Please design the body that holds a door viewer's optics and takes the clamping pull through a 14.3 mm hole. z = 0 is the door's outer face, plus is into the room.

- Retaining ring, outside: M22.5 x 0.5 female, z -1.5 to 0; seats at z -2.6, outside 20.9 mm diameter.
- Clamping tube, from the room: 13.9 mm outside, M12 x 0.75 female for its first 14 mm. Its front end stands at z 4.7 to 23.8, depending on the door.
- Loaded from outside: eyepiece (9.4 mm, biconvex R25, 1.8 thick, centre z 19.79); spacer (9.4 mm, front z 1.2); O-ring 6.5 x 1.5; middle lens (11 mm, z -2.5 to 0) inside an O-ring 11 x 1.5, squeezed to 1.2; objective (20.7 mm, flat back z -2.5, 0.1 mm free to move in).
- Glare liner, room end: 9.4 x 11.7 mm.

Stay below z 37. Loads: 2 N m tightening, 300 N on the objective. 100,000 a year.

Everything here is round and must run true, so it is turned from free-cutting brass C360 bar and nickel plated. All the lens seats and the ring's thread are cut in one chucking.

The 22.5 mm flange is 2.6 mm thick. Its recess floor at z -2.4 catches the objective after 0.1 mm, on a ring from 15 to 20.7 mm across, at about 2 MPa under 300 N. The 15 mm well inside that ring gives the O-ring room to spread.

A 9.5 mm bore takes spacer and eyepiece, and a shoulder at z 20.3 with an 8.6 mm opening stops the lens. That bore leaves about 0.8 mm under the M12 thread.

The 13.9 mm collar centres the body in the hole and ends at z 4.5, just short of the tube. The thread runs to z 33, less a 0.5 mm lead-in, so eleven turns engage when the tube stands furthest out. The tail behind it is a 0.55 mm wall that only houses the liner.

The part in FreeCAD (millimetres):

```python
"""Barrel."""

import FreeCAD as App
import Part
from FreeCAD import Vector
from math import radians, sqrt, tan

BODY_D = 13.9  # collar and sleeve, for the standard 9/16 inch door hole
EDGE = 0.2
THREAD_D = 12
HEAD_THREAD_D = 22.5
LEAD_IN = 0.5
HEAD_LEAD_IN = 0.3  # leaves the seam behind the head
HEAD_FRONT = -2.6  # the flange bears on the door behind and seats the bezel in front
RECESS_Z = -2.4  # centres the objective and backs it against a push
COLLAR_END, COLLAR_FILLET = 4.5, 0.4
RELIEF_D, RELIEF_L = 11, 1.5
THREAD_END = 33  # eleven turns still engage on the thickest door
TAIL_D, TAIL_END, TAIL_BORE = 10.6, 34.9, 9.5
TAIL_BORE_L = 12
BORE_D = 9.5  # takes eyepiece and spacer from the front
APERTURE = 8.6  # through the eyepiece's shoulder
WELL_D, WELL_Z, SEAT_Z = 15, -1.3, 0.3  # room for the objective's O-ring and the middle lens
LENS_PLAY = 0.1
CARBIDE_POINT = 140
RIM_D = 20.7
FLOAT = 0.1  # between objective and flange, so that the bezel's torque never reaches the glass
MIDDLE_D = 11
MIDDLE_T = 2.5
EYEPIECE_T = 1.8
EYEPIECE_R = 25
SPACER_L = 18
SPACER_MOUTH = 7.8  # leaves a wall of 0.8 at the eyepiece and passes the whole field on the thickest door
CORD_GAP = 1.2


def sag(radius, d):
    """Height of a sphere's cap that is d across."""
    return radius - sqrt(radius**2 - d**2 / 4)


def point(angle, d0, d1):
    """Length of a drill's point between two diameters."""
    return (d0 - d1) / 2 / tan(radians(angle / 2))


OBJECTIVE_Z = RECESS_Z - FLOAT
SPACER_Z = OBJECTIVE_Z + MIDDLE_T + CORD_GAP
SEAT_D = MIDDLE_D + LENS_PLAY
EYEPIECE_Z = SPACER_Z + SPACER_L + round(EYEPIECE_T / 2 - sag(EYEPIECE_R, SPACER_MOUTH), 2)
SHOULDER_Z = EYEPIECE_Z + round(EYEPIECE_T / 2 - sag(EYEPIECE_R, APERTURE), 2)
RIM_SEAT_D = RIM_D + 2 * LENS_PLAY
TAIL_BORE_Z = TAIL_END - TAIL_BORE_L

# head and collar
outside = [
    (HEAD_THREAD_D / 2 - HEAD_LEAD_IN, HEAD_FRONT),
    (HEAD_THREAD_D / 2, HEAD_FRONT + HEAD_LEAD_IN),
    (HEAD_THREAD_D / 2, -HEAD_LEAD_IN),
    (HEAD_THREAD_D / 2 - HEAD_LEAD_IN, 0),
    (BODY_D / 2, 0),
    (BODY_D / 2, COLLAR_END - EDGE),
    (BODY_D / 2 - EDGE, COLLAR_END),
]

# relief, thread and tail
outside += [
    (RELIEF_D / 2, COLLAR_END),
    (RELIEF_D / 2, COLLAR_END + RELIEF_L),
    (THREAD_D / 2, COLLAR_END + RELIEF_L),
    (THREAD_D / 2, THREAD_END - LEAD_IN),
    (THREAD_D / 2 - LEAD_IN, THREAD_END),
    (TAIL_D / 2, THREAD_END),
    (TAIL_D / 2, TAIL_END),
]

# stepped bore, from the front to the tail
bore = [
    (RIM_SEAT_D / 2, HEAD_FRONT),
    (RIM_SEAT_D / 2, RECESS_Z),
    (WELL_D / 2, RECESS_Z),
    (WELL_D / 2, WELL_Z),
    (SEAT_D / 2, WELL_Z),
    (SEAT_D / 2, SEAT_Z),
    (BORE_D / 2 + EDGE, SEAT_Z),
    (BORE_D / 2, SEAT_Z + EDGE),
    (BORE_D / 2, SHOULDER_Z),
    (APERTURE / 2, SHOULDER_Z),
    (APERTURE / 2, TAIL_BORE_Z - point(CARBIDE_POINT, TAIL_BORE, APERTURE)),
    (TAIL_BORE / 2, TAIL_BORE_Z),
    (TAIL_BORE / 2, TAIL_END),
]

profile = outside + bore[::-1] + outside[:1]
section = Part.Face(Part.makePolygon([Vector(r, 0, z) for r, z in profile]))
barrel = section.revolve(Vector(0, 0, 0), Vector(0, 0, 1), 360)

# fillet between head and collar
corner = [
    e
    for e in barrel.Edges
    if isinstance(e.Curve, Part.Circle)
    and abs(e.Curve.Center.z) < 1e-4
    and abs(e.Curve.Radius - BODY_D / 2) < 1e-4
]
result = barrel.makeFillet(COLLAR_FILLET, corner)
Part.show(result)
```
